- Job: the visible collar round the drone's well in a table game. Pellets of 1 g slide over it at about 1 m/s, from the hub's deck into the drone.
- Datum: the well's axis, and heights from the table.
- Seat in the white ABS hub: a cone from radius 29.4 to 46.1 mm, at height 32.0 mm at radius 29.5 and 28.3 mm at radius 46. The wall under it is 1.5 mm thick.
- Four 2.6 mm holes run through the seat at radius 38 mm, on the diagonals where the pellets arrive. The space behind them is hidden.
- Outside the seat, the deck arrives at 29.6 mm. Inside it, the hub's rim stands at 33.1 mm and the drone's floor at 33.0 mm.
- It shows in a second colour, from above, and must have no mark there.
- Indoors; 100,000 a year.

The pellets need a surface that starts level with the deck and ends no lower than the rim. So the top begins at 29.6 mm at the outside and reaches 33.3 mm at the inside, 0.2 mm over the rim. At the inner edge a pellet then steps down, first to the rim and then to the drone's floor. Near the outer edge it crosses one step up, 0.3 mm high and bevelled.

A second colour means a separate piece. It is moulded in ABS like the hub, so that solvent cement joins the two. The section is 1.3 mm thick at its edges and follows the seat's cone, with 0.1 mm of play at each edge.

Four 2.4 mm pegs find the holes. They reach 2.6 mm below the seat, so their chamfered tips stand 1.1 mm clear behind the 1.5 mm wall. The mould is fed through one of these tips, and the visible face stays free of a gate mark. Solid pegs would leave sink marks there: they would be 2.4 mm thick under a wall of about 1.5 mm, where about 0.8 mm is the most that leaves the top smooth. So each peg is a cross of two 0.55 mm webs, still 2.4 mm across, with the gate where the webs of one peg meet. The largest circle that fits in the crossing is 0.55 x 1.41 = 0.78 mm. Decorative lines, 0.5 mm wide and only 0.2 mm deep, are sunk in the top.

The part in FreeCAD (millimetres):

```python
"""Ring."""

import FreeCAD as App
import Part
from FreeCAD import Vector

LINE_WIDE, LINE_DEEP = 0.5, 0.2  # panel lines
DECK_Z = 29.6
RING_PEG_R = 38
PEG_D, PEG_WEB = 2.4, 0.55
PEG_LONG = 3
RING_IN, RING_OUT, RING_TOP, RING_THICK, RING_STEP = 29.5, 46, 33.3, 1.3, 43.5
RING_LINE_R, RING_LOOP_R, RING_LOOP, RING_LOOP_ANGLE = 34, 35.5, (5, 2.4), 20
RING_TICK_R, RING_TICK, RING_TICK_ANGLES = 33.3, 3.5, (39, 43, 47, 51)
ORIGIN, UP = Vector(0, 0, 0), Vector(0, 0, 1)


def turned(points, angle=360):
    """Revolves an (r, z) outline about z."""
    corners = [Vector(r, 0, z) for r, z in points]
    return Part.Face(Part.makePolygon([*corners, corners[0]])).revolve(ORIGIN, UP, angle)


def slot(length, width, r, angle):
    """A round-ended bar along a radius, centred at r, from the deck to the top of the ring."""
    end = width / 2
    x0, x1 = r - length / 2 + end, r + length / 2 - end
    a, b = Vector(x0, -end, DECK_Z), Vector(x1, -end, DECK_Z)
    c, d = Vector(x1, end, DECK_Z), Vector(x0, end, DECK_Z)
    sides = [
        Part.LineSegment(a, b),
        Part.Arc(b, Vector(x1 + end, 0, DECK_Z), c),
        Part.LineSegment(c, d),
        Part.Arc(d, Vector(x0 - end, 0, DECK_Z), a),
    ]
    face = Part.Face(Part.Wire([side.toShape() for side in sides]))
    return face.extrude(Vector(0, 0, RING_TOP - DECK_Z)).rotated(ORIGIN, UP, angle)


def pattern(shape, count=4, start=0):
    """Repeats a feature round z."""
    return [shape.rotated(ORIGIN, UP, start + i * 360 / count) for i in range(count)]


def ring_z(r):
    return DECK_Z + (RING_TOP - DECK_Z) * (RING_OUT - r) / (RING_OUT - RING_IN)


def make_ring():
    top = [(RING_IN, RING_TOP), (RING_STEP, ring_z(RING_STEP) + 0.3), (RING_STEP + 0.4, ring_z(RING_STEP + 0.4)), (RING_OUT, DECK_Z)]
    seat = ring_z(RING_PEG_R) - RING_THICK

    # an arc between two loops across each end of the x and y axes, and four ticks on each diagonal
    r0, r1 = RING_LINE_R - LINE_WIDE / 2, RING_LINE_R + LINE_WIDE / 2
    arc = turned([(r0, RING_TOP), (r1, RING_TOP), (r1, DECK_Z), (r0, DECK_Z)], 2 * RING_LOOP_ANGLE)
    arc.rotate(ORIGIN, UP, -RING_LOOP_ANGLE)
    angles = (RING_LOOP_ANGLE, -RING_LOOP_ANGLE)
    inside = [size - 2 * LINE_WIDE for size in RING_LOOP]
    lines = arc.multiFuse([slot(*RING_LOOP, RING_LOOP_R, angle) for angle in angles]).removeSplitter()
    lines = lines.cut([slot(*inside, RING_LOOP_R, angle) for angle in angles])
    lines = lines.multiFuse([slot(RING_TICK, LINE_WIDE, RING_TICK_R, angle) for angle in RING_TICK_ANGLES])
    lines = lines.cut(turned([*[(r, z - LINE_DEEP) for r, z in top[:2]], (RING_STEP, 0), (RING_IN, 0)]))

    # a cross of two webs, too thin to leave a sink mark in the top
    post = Part.makeCylinder(PEG_D / 2, PEG_LONG - 0.3, Vector(RING_PEG_R, 0, seat - PEG_LONG + 0.8))
    tip = Part.makeCone(PEG_D / 2 - 0.4, PEG_D / 2, 0.4, Vector(RING_PEG_R, 0, seat - PEG_LONG + 0.4))
    peg = post.fuse(tip)
    peg.rotate(Vector(RING_PEG_R, 0, 0), UP, 45)  # keeps the seam clear of the webs
    web_x = Part.makeBox(2 * PEG_D, PEG_WEB, PEG_LONG + 1, Vector(RING_PEG_R - PEG_D, -PEG_WEB / 2, seat - PEG_LONG))
    web_y = Part.makeBox(PEG_WEB, 2 * PEG_D, PEG_LONG + 1, Vector(RING_PEG_R - PEG_WEB / 2, -PEG_D, seat - PEG_LONG))
    peg = peg.common(web_x.fuse(web_y).removeSplitter())

    ring = turned([*top, (RING_OUT, DECK_Z - RING_THICK), (RING_IN, RING_TOP - RING_THICK)])
    ring = ring.cut(pattern(lines))
    return ring.multiFuse(pattern(peg, start=45))


result = make_ring()
Part.show(result)
```
